- A robot drives up to its dock and charges through strips in the front of its round cover. This is one strip.
- Cover: outside radius 246, wall 3, vertical axis. Its window will be cut to suit the strip.
- Neighbouring strips: same axis, 25 apart in height.
- Dock: one sprung contact per strip, with an 8 mm tip, at 8 A and 29.4 V. It may land 30 off the middle sideways and 5 off in height.
- Behind: a plastic holder that fits the cover's inside, radius 243, with a 7 mm hole on the strip's middle for the lead's connection.
- Disinfectant fog, and repeated rubbing by the dock's contact.
- 900 a year.

The dock's errors set the size. The tip needs 2 × (30 + 4) = 68 mm of width and 2 × (5 + 4) = 18 mm of height. The strip is 80 x 20 mm, which leaves 5 mm to the next strip.

It is 3 mm thick, like the cover, and rolled to the same radius. So it lies flush outside, where the dock's contact can slide on without catching, and rests on the holder inside. Its ends are cut square to the wall, as the window's are.

Brass is chosen because it conducts well, rolls easily and takes a welded stud at the back. Current doesn't decide the section: 8 A through 60 mm² is 0.13 A/mm². The blank is laser-cut, rolled, tumbled to take off the burr, and nickel plated against the fog.

The model, in CadQuery:

```python
"""Charging contact."""

import math
import cadquery as cq

SKIN_T = 3
DRUM_R = 246
DRUM_IN = DRUM_R - SKIN_T
CONTACT = (80, 20)


def radial_window(size):
    """A cutter for the drum's front whose ends stand square to the wall."""
    wide, high = size
    inner, outer = DRUM_R - 35, DRUM_R + 6
    spread = 2 * math.tan(wide / 2 / DRUM_R)
    return (
        cq.Workplane("XZ", origin=(0, -inner, 0))
        .slot2D(inner * spread, high)
        .workplane(offset=outer - inner)
        .slot2D(outer * spread, high)
        .loft(ruled=True)
    )


size = CONTACT

strip = (
    cq.Workplane("XY")
    .circle(DRUM_R)
    .circle(DRUM_IN)
    .extrude(size[1], both=True)
    .intersect(radial_window(size))
)

result = strip
```
